- The free-end pivot of a tilting camera platform, 135° of swing; 1,000 a year.
- Datum: the outer face of the yoke's side plate, distances outward positive.
- Bearing pressed into that plate from outside: bore 6.35 mm, inner ring 8.3 mm across, from +1.14 to -3.62. The plate is plastic, and the bearing mustn't be able to walk out of it.
- The plate's inner face is at -6.35; a servo lies behind it.
- Cheek that carries the axle: inner face at +6, with a round recess of 7.98 mm down to +7.5. A 6-32 screw comes through its centre and stands 7.85 mm out of the recess.
- Radial load: 5 N from the camera, up to 80 N if the head is shoved.

The axle has two jobs: to run in the bearing and to guard it. The journal is 6.34 mm, a slip fit in the bore. Behind it a collar of 7.94 mm sits in the cheek's recess, which centres it.

The collar is 5.5 mm long and ends 0.86 mm short of the bearing. That gap keeps the tilt free, and the collar stops the bearing if it creeps outward. The collar is smaller than the inner ring, so it would touch only the part that turns with it.

Over all it is 12.7 mm long. It passes the bearing by 1.6 mm and ends inside the plate, clear of the servo.

It is turned from 6061-T6 and tapped 6-32 right through. Even 80 N at 3.2 mm from the shoulder gives only 260 / 22.7 = 11 MPa.

The model, in FreeCAD:

```python
"""Stub axle. z = 0 is the collar's end, on the floor of the cheek's recess at +7.5; z runs inward, so a place from the datum is 7.5 - z."""

import FreeCAD as App
import Part
from FreeCAD import Vector

LEAD_IN = 0.3  # chamfer on the journal's tip and both edges of the collar
MOUTH = 0.15  # chamfer on tapped holes
NO6 = 3.505
SHAFT_D = 6.34  # a slip fit in the inner ring
AXLE_L = 12.7
AXLE_COLLAR_D, AXLE_COLLAR_L = 7.938, 5.5  # keeps the bearing in its seat, and stops 0.86 short of its inner ring


def tapped_ends(rod, length, thread):
    """A thread with a chamfered mouth in each end of a rod."""
    mouth_r = thread / 2 + MOUTH
    rod = rod.cut(Part.makeCylinder(thread / 2, length))
    rod = rod.cut(Part.makeCone(mouth_r, 0, mouth_r))
    return rod.cut(Part.makeCone(mouth_r, 0, mouth_r, Vector(0, 0, length), Vector(0, 0, -1)))


def stepped_rod(length, d, collar_d, collar_l):
    """A journal of diameter d with a collar at its foot, standing on z = 0."""
    collar = Part.makeCylinder(collar_d / 2, collar_l)
    journal = Part.makeCylinder(d / 2, length - collar_l, Vector(0, 0, collar_l))
    blank = collar.fuse(journal).removeSplitter()
    circles = [e for e in blank.Edges if isinstance(e.Curve, Part.Circle)]
    rims = [
        e for e in circles
        if abs(e.Curve.Radius - collar_d / 2) < 0.01 or abs(e.CenterOfMass.z - length) < 0.01
    ]
    return blank.makeChamfer(LEAD_IN, rims)


axle = stepped_rod(AXLE_L, SHAFT_D, AXLE_COLLAR_D, AXLE_COLLAR_L)
axle = tapped_ends(axle, AXLE_L, NO6)

result = axle
Part.show(result)
```
